The spun floor of our autoclave's chamber is only 3 mm thick, too thin for threads. We need a pad in its 116 mm centre hole to carry drain, heater and a capillary. It joins the floor for good, flush on top and with no crevice.

Positions are from the pad's centre:
- Drain union, on centre from below: G1/2, 12 mm of thread, less a 2.5 mm seal under its head.
- Strainer over the drain: 31.2 mm disc, 1.5 mm thick, lying flush.
- Two M14 heater glands, 20 mm left and right and 32 mm to the rear. Each has a 22 mm seal above and a nut 21 mm across flats below.
- Capillary union, 36 mm to the front, from below: G1/4, 12 mm of thread, less a 2 mm seal.
- M4 earth stud, welded on below, 42 mm right and 10 mm forward.

It meets steam at 134 °C, water and ethanol. The water test at 0.38 MPa puts 4 kN on it. 400 a year.

Thread length sets the thickness. The drain union enters 12 - 2.5 = 9.5 mm, and the strainer needs a seat 1.5 mm deep above it. A 12 mm pad leaves 10.5 mm of thread, so the union ends 1 mm short of the seat.

I turn it from a slice of stainless steel 304 bar in two chuckings, then drill and tap it. Both faces come out flat for the seals.

The edge is a lip 4 mm thick and 115.9 mm in diameter. Below it the body steps in to 106 mm, so a torch reaches the joint from both sides and the butt weld leaves no crevice. On test the pad's load shears that weld with only 4,000 / (π × 116 × 3) = 3.7 MPa. Bending counts for more. Each millimetre of edge carries 4,000 / (π × 116) = 11 N, and the floor, dished to a radius of 200 mm, takes it on a lever of about √(200 × 3) / 2 = 12 mm. That bends the weld with roughly 6 × 11 × 12 / 3² = 88 MPa, and the floor's pull adds some 25 MPa. The steel yields at about 200 MPa, so the weld holds.

The strainer's seat is 32 mm wide, 0.4 mm clear all round. The heater holes are 14.5 mm and plain, since nuts hold the glands. The nuts' corners reach 50 mm from the centre, and the flat underside goes to 52 mm.

The model, in OpenSCAD:

```openscad
// Bottom pad.

$fn = 192;

SUMP_R = 58;
SUMP_T = 12;
G14 = 13.157;
G12 = 20.955;
GLAND_X = 20;
GLAND_Y = 32;
CAPILLARY_Y = -36;
THIN = 1.5;
SIDES = [-1, 1];
eps = 0.01;

// Holes down from the top face, open at the top.
module holes(d, places, deep = 6) {
    for (place = places)
        translate([place[0], place[1], -deep])
            cylinder(d = d, h = deep + eps);
}

SUMP = [
    [0, -SUMP_T],
    [SUMP_R - 6, -SUMP_T],
    [SUMP_R - 5, 1 - SUMP_T],
    [SUMP_R - 5, -4],
    [SUMP_R - 0.05, -4],
    [SUMP_R - 0.05, 0],
    [0, 0]
];
STRAINER_SEAT = 32;

difference() {
    rotate_extrude() polygon(SUMP);
    holes(G12, [[0, 0]], SUMP_T + eps);  // drain port G1/2
    holes(STRAINER_SEAT, [[0, 0]], THIN);
    holes(14.5, [for (s = SIDES) [s * GLAND_X, GLAND_Y]], SUMP_T + eps);  // heater glands M14 x 1.5
    holes(G14, [[0, CAPILLARY_Y]], SUMP_T + eps);  // the capillary's gland G1/4
}
```
